Between a robot's forearm and its wrist sits a holder for the end of a drive shaft with a bevel gear. Please design it.

Datum: the wrist's joint face, forward positive. The forearm's end face is at −10. Each side has a Ø66 register: 5 deep in the forearm, with a Ø58 bore behind it, and 30 deep in the wrist, which opens to Ø68 beyond. Ten M6 screws on a 92 circle pass from forearm to wrist, with a Ø6 dowel on the same circle, midway between two of them. Both neighbours are Ø110.

The shaft has a shoulder at 55 and the gear's back at 114, with a Ø30 journal between for two 30 × 47 × 9 ball bearings. Behind the shoulder it has a Ø35 land, from 35 to 52.5, for a 35 × 50 × 7 lip seal. The teeth push with 163 N, 28 ahead of the front bearing's middle.

The wrist's grease must not reach the forearm. The joint passes 216 N m. 200 a year.

I put the bearings as far apart as the shaft allows, one at its shoulder and one at the gear, 50 between their middles. The front one then carries 163 × 78 / 50 = 254 N, which is little for its size.

They sit in a Ø60 nose with a wall of 6.5. It is slimmer than the Ø66 register, so only the register has to fit closely. A Ø38 neck between the seats gives each outer ring its shoulder.

The lip seal lies behind both bearings, so the wrist's grease stops there. An O-ring on the wrist-side register closes the outside.

The flange is 10 thick and is clamped between the neighbours. Ten M6 screws at about 8.7 kN each hold 10 × 8.7 × 0.15 × 0.046 m = 600 N m by friction, against 216.

All of it is round, so it is turned from 6061 bar in two chuckings, drilled and painted. Aluminium keeps the wrist light.

The part in build123d (millimetres):

```python
"""Pinion holder. Z points forward from the wrist's centre, which lies 164 ahead of the wrist's joint face, the brief's datum."""

import math
from typing import NamedTuple
from build123d import *

SLIP, WIDE_SLIP = 0.03, 0.06  # off a spigot's or a shaft's diameter: up to 100, and above
TIGHT = 0.01  # interference of a bearing's rings (k5, M6)
LEAD = 0.5  # lead-in chamfer
CLEARANCE = {4: 4.5, 5: 5.5, 6: 6.6, 8: 9, 10: 11, 12: 13.5, 16: 17.5}
COUNTERBORE = {4: 8, 5: 10, 6: 11, 8: 15, 10: 18, 12: 20, 16: 26}
DRILL_POINT = 140
CORD = 3
GROOVE_WIDTH = 4
GROOVE_DEPTH = 2.4
JOINT_PIN, FOREARM_PIN, PIN_LENGTH = 10, 6, 24  # diamond dowels clock the joints, and leave the centring to the spigots


class Bearing(NamedTuple):
    name: str
    bore: float
    outside: float
    width: float
    inner_land: float


B6906 = Bearing("6906", 30, 47, 9, 36)
OVER = Rot(180, 0, 0)


def polar(r, angle):
    return r * math.cos(math.radians(angle)), r * math.sin(math.radians(angle))


def outline(points, plane=Plane.XY):
    """A closed outline; a third figure rounds that corner."""
    with BuildSketch(plane) as sketch:
        Polygon(*[p[:2] for p in points], align=None)
        for p in points:
            if len(p) > 2:
                fillet(sketch.vertices().sort_by_distance((*p[:2], 0))[0], p[2])
    return Sketch([f if f.normal_at().dot(plane.z_dir) > 0 else -f for f in sketch.sketch.faces()])


def chamfered(points):
    """The corners of a turned profile (r, z); a third figure chamfers that corner."""
    corners = []
    for before, p, after in zip(points[-1:] + points[:-1], points, points[1:] + points[:1]):
        for q in (before, after) if len(p) > 2 else ():
            share = p[2] / math.dist(p[:2], q[:2])
            corners.append((p[0] + (q[0] - p[0]) * share, p[1] + (q[1] - p[1]) * share))
        if len(p) == 2:
            corners.append(p)
    return corners


def turn(points, mode=Mode.ADD, at=Location(), rounded=False):
    """Revolves a profile (r, z) about the Z of at. Marked corners are chamfered, or rounded on a casting."""
    plane = Plane(at)
    section = Plane(plane.origin, x_dir=plane.x_dir, z_dir=-plane.y_dir)
    revolve(outline(points if rounded else chamfered(points), section), Axis(plane.origin, plane.z_dir), mode=mode)


def band(r0, r1, z0, z1):
    return [(r0, z0), (r1, z0), (r1, z1), (r0, z1)]


def shaft(d):
    """The radius of a spigot or shaft that slips into a bore of d."""
    return (d - (SLIP if d <= 100 else WIDE_SLIP)) / 2


def housing(bearing):
    """The radius of a seat that the bearing's outer ring is pressed into."""
    return (bearing.outside - TIGHT) / 2


def spigot_groove(d, middle, cord=CORD):
    """The profile of the groove for an O-ring on a spigot."""
    depth, width = GROOVE_DEPTH * cord / CORD, GROOVE_WIDTH * cord / CORD
    return band(d / 2 - depth, d / 2 + 1, middle - width / 2, middle + width / 2)


class Holes(NamedTuple):
    """Like holes. Each place is a mouth, with its Z pointing out of the metal."""
    places: list
    d: float  # as drilled or reamed
    depth: float
    through: bool
    thread: float = 0
    pitch: float = 0
    threaded: float = 0  # depth of the thread
    sink: float = 0  # counterbore
    sunk: float = 0
    reamed: bool = False
    point: float = DRILL_POINT
    broken: float = 0  # chamfer of the mouth

    @property
    def mouth(self):
        return self.sink or self.thread or self.d


def clear(places, m, depth, sunk=0, sink=0):
    return Holes(places, CLEARANCE[m], depth, True, sink=sink or COUNTERBORE[m] * bool(sunk), sunk=sunk)


def dowelled(places, d, depth, through=False):
    return Holes(places, d, depth, through, reamed=True)


def circle(pcd, angles, z, up=True, at=Location()):
    """Places on a bolt circle: so many at even steps from half a step, or at the angles listed."""
    if isinstance(angles, int):
        angles = [360 * (k + 0.5) / angles for k in range(angles)]
    return [at * Pos(*polar(pcd / 2, a), z) * (Location() if up else OVER) for a in angles]


def hole_profile(h):
    r, wide, proud = h.d / 2, h.mouth / 2, 1.5
    mouth = [(0, proud), (wide + h.broken + proud, proud), (wide, -h.broken)] if h.broken else [(0, proud), (wide, proud)]
    if h.thread and h.threaded >= h.depth:
        return [*mouth, (wide, -h.depth), (0, -h.depth)]
    step = h.sunk or h.threaded
    point = 0 if h.through else r / math.tan(math.radians(h.point / 2))
    return [*mouth, *[(wide, -step), (r, -step)] * bool(step), (r, -h.depth), (0, -h.depth - point)]


def drill(table):
    """Cuts a table of holes into the piece that is being built."""
    for h in table.values():
        with BuildPart(mode=Mode.PRIVATE) as cutter:
            turn(hole_profile(h))
        with Locations(*h.places):
            add(cutter.part, mode=Mode.SUBTRACT)


COLLAR_R = 55
COLLAR_PCD = 92
COLLAR_SCREWS = 10
HOLDER_X = (-174, -164)  # from the wrist centre
FRONT_TUBE_D = 35
HOLDER_BORE, HOLDER_NOSE, HOLDER_BEARINGS, HOLDER_RING_X, HOLDER_SEAL = 66, -50, (-109, -59), -154, (FRONT_TUBE_D, 50, 7)


def pin_hole(pcd, z, up=True, at=Location(), d=JOINT_PIN, angle=0, depth=PIN_LENGTH / 2 + 1, through=False):
    """For the dowel between two screws of a bolt circle; its X is radial."""
    return dowelled(circle(pcd, [0], z, up, at * Rot(0, 0, angle)), d, depth, through)


HOLDER_SEAL_X, HOLDER_NECK = HOLDER_BEARINGS[0] - 3, 38  # the seal lies behind both bearings, and the room before it is packed with grease
HOLDER_MOUTH = HOLDER_SEAL[1] / 2 + LEAD
HOLDER = [
    (HOLDER_MOUTH, HOLDER_X[0] - 4, LEAD), (shaft(HOLDER_BORE), HOLDER_X[0] - 4, LEAD), (shaft(HOLDER_BORE), HOLDER_X[0]), (COLLAR_R, HOLDER_X[0], LEAD), (COLLAR_R, HOLDER_X[1], LEAD), (shaft(HOLDER_BORE), HOLDER_X[1]),
    (shaft(HOLDER_BORE), -144), (30, -138), (30, HOLDER_NOSE, LEAD), (housing(B6906), HOLDER_NOSE, LEAD), (housing(B6906), HOLDER_BEARINGS[1]),
    (HOLDER_NECK / 2, HOLDER_BEARINGS[1]), (HOLDER_NECK / 2, HOLDER_BEARINGS[0] + B6906.width), (housing(B6906), HOLDER_BEARINGS[0] + B6906.width), (housing(B6906), HOLDER_SEAL_X, LEAD),
    (HOLDER_SEAL[1] / 2, HOLDER_SEAL_X), (HOLDER_SEAL[1] / 2, HOLDER_SEAL_X - HOLDER_SEAL[2]), (HOLDER_MOUTH, HOLDER_SEAL_X - HOLDER_SEAL[2] - 2)]
HOLDER_HOLES = {"flange": clear(circle(COLLAR_PCD, COLLAR_SCREWS, HOLDER_X[1]), 6, HOLDER_X[1] - HOLDER_X[0]),
                "pin": pin_hole(COLLAR_PCD, HOLDER_X[0], False, d=FOREARM_PIN, depth=HOLDER_X[1] - HOLDER_X[0], through=True)}

with BuildPart() as holder:
    turn(HOLDER)
    turn(spigot_groove(HOLDER_BORE, HOLDER_RING_X), Mode.SUBTRACT)
    drill(HOLDER_HOLES)

result = holder.part
```
